- Closes the cable opening in a robot's base and carries every outside connection.
- Datum: centre of the opening, which is 136 × 80 mm. The machined face round it is 180 × 128 mm, with six M5 threads at x = 0 and ±76, y = ±50. A flat gasket lies between.
- Main socket: flange 90 × 72 mm, rear body 64 × 52 mm, four M4 on 78 × 60 mm.
- Tool socket: M20 × 1, head 32 mm across. Air fitting: M12 × 1, head 18 mm across.
- An M5 earth screw is needed on the inner side.
- People plug and unplug by hand; coolant splashes the outside.
- 3,000 a year.

The plate must seal the opening and hold three connectors whose backs all pass through it. I cut it from 5 mm S235 by laser: it is flat, and holes and outline come in one cut. Five millimetres also gives the M20 × 1 and M12 × 1 connectors five turns of thread in the plate itself, so nobody has to hold nuts inside the base.

The outline is 170 × 116 mm, which leaves a gasket land of 17 to 18 mm round the opening. The main socket sits 20 mm left of centre over a 66 × 54 mm window, 1 mm clear of its body all round. That frees a column on the right: tool socket at (48, −18), air at (52, 14), earth thread at (36, 31). The two round heads stay 7 mm apart. After tapping, the plate is tumbled and powder-coated against coolant, with the threads and the earth terminal's seat masked.

The model, in CadQuery:

```python
"""Connector plate."""

import cadquery as cq

PANEL_W, PANEL_H, PANEL_T = 170, 116, 5
SCREW_CLEAR = 5.5  # M5

PANEL_HOLES = [(y, z) for y in (-76, 0, 76) for z in (-50, 50)]
MAIN_SOCKET_AT = (-20, 0)
TOOL_SOCKET_AT, AIR_INLET_AT, EARTH_AT = (48, -18), (52, 14), (36, 31)

window = (
    cq.Workplane("XY")
    .center(*MAIN_SOCKET_AT)
    .rect(66, 54)
    .extrude(PANEL_T)
    .edges("|Z")
    .fillet(3)
)

plate = (
    cq.Workplane("XY")
    .rect(PANEL_W, PANEL_H)
    .extrude(PANEL_T)
    .edges("|Z")
    .fillet(6)
    .cut(window)
)

# Tapped holes are cut at their nominal size, right through the plate
result = (
    plate.faces(">Z")
    .workplane(origin=(0, 0, PANEL_T))
    .pushPoints(PANEL_HOLES)
    .hole(SCREW_CLEAR)
    .faces(">Z")
    .workplane(origin=(*MAIN_SOCKET_AT, PANEL_T))
    .rarray(78, 60, 2, 2)
    .hole(4)
    .faces(">Z")
    .workplane(origin=(*TOOL_SOCKET_AT, PANEL_T))
    .hole(20)
    .faces(">Z")
    .workplane(origin=(*AIR_INLET_AT, PANEL_T))
    .hole(12)
    .faces(">Z")
    .workplane(origin=(*EARTH_AT, PANEL_T))
    .hole(5)
)
```
